An air cylinder tilts a spray nozzle by a crank, and this piece joins its rod to the crank. Ten a year.

Datum: the joint pin's axis, with the rod's axis passing through it at right angles. The rod ends in M10 x 1.25 and has a lock nut. The pin is 8 in diameter and holds a joint 20 wide between its head and its clip. The crank is 10 thick and rounded to radius 10 about the pin. At one end of the swing its flank reaches 15 from the pin toward the rod, and the nozzle's body comes within 11 of the rod's axis.

The cylinder pushes with 310 N and pulls with 260 N. It all works inside a tank, in spray and chemical residues, and is taken apart for cleaning.

The forces are small: 310 N on the pin is 310 / (8 × 9.4) = 4 MPa. Clearances and the standard rod thread set the sizes instead.

The fork is 20 wide, to suit the pin, with a slot of 10.6 that leaves 0.3 on each side of the crank. Each cheek is then 4.7 thick. Across the other way it is 18, so it stays 9 from the rod's axis and passes the nozzle's body. The end is round about the pin.

The slot runs 17 back from the pin, 2 more than the crank's flank needs. Behind it lie 10 mm of M10 thread, one diameter, and the piece ends 27 from the pin.

Stainless 316 stands the residues. It is milled from bar, and the pin hole is reamed before the fork is opened, so both cheeks line up and neither springs under the reamer.

CAD program (build123d, mm):

```python
"""Rod clevis. Origin on its pin; the rod comes from -z."""

from build123d import *

Y = Vector(0, 1, 0)
Z = Vector(0, 0, 1)
UP = (Align.CENTER, Align.CENTER, Align.MIN)
DOWN = (Align.CENTER, Align.CENTER, Align.MAX)
LEAD_IN = 0.5
EYE_PIN = 8
EYE_W = 20
EYE_GAP = 10.6
ROD_D = 10
CLEVIS_L = 27
CLEVIS_SLOT = 17
CLEVIS_W = 18


def facing(points, way=Z):
    """Places at the points, with their z along the way that a hole's mouth or a screw's head faces."""
    return [Plane(origin=Vector(p), z_dir=way).location for p in points]


def hole(d, depth):
    Cylinder(d / 2, depth, align=DOWN, mode=Mode.SUBTRACT)


def countersink(d, mouth):
    Cone(d / 2, mouth / 2, (mouth - d) / 2, align=DOWN, mode=Mode.SUBTRACT)


def seat(d, depth):
    """A fitting bore with its lead-in."""
    hole(d, depth)
    countersink(d, d + 2 * LEAD_IN)


with BuildPart() as part:
    with BuildSketch(Plane.XZ):
        Rectangle(CLEVIS_W, CLEVIS_L, align=(Align.CENTER, Align.MAX))
        Circle(CLEVIS_W / 2)
    extrude(amount=EYE_W / 2, both=True)
    with Locations((0, 0, -CLEVIS_SLOT)):
        Box(EYE_W, EYE_GAP, CLEVIS_L, align=UP, mode=Mode.SUBTRACT)
    with Locations(*facing([(0, -EYE_W / 2, 0)], -Y)):
        seat(EYE_PIN, EYE_W)
    with Locations((0, 0, -CLEVIS_SLOT)):
        hole(ROD_D, CLEVIS_L - CLEVIS_SLOT)

result = part.part
```
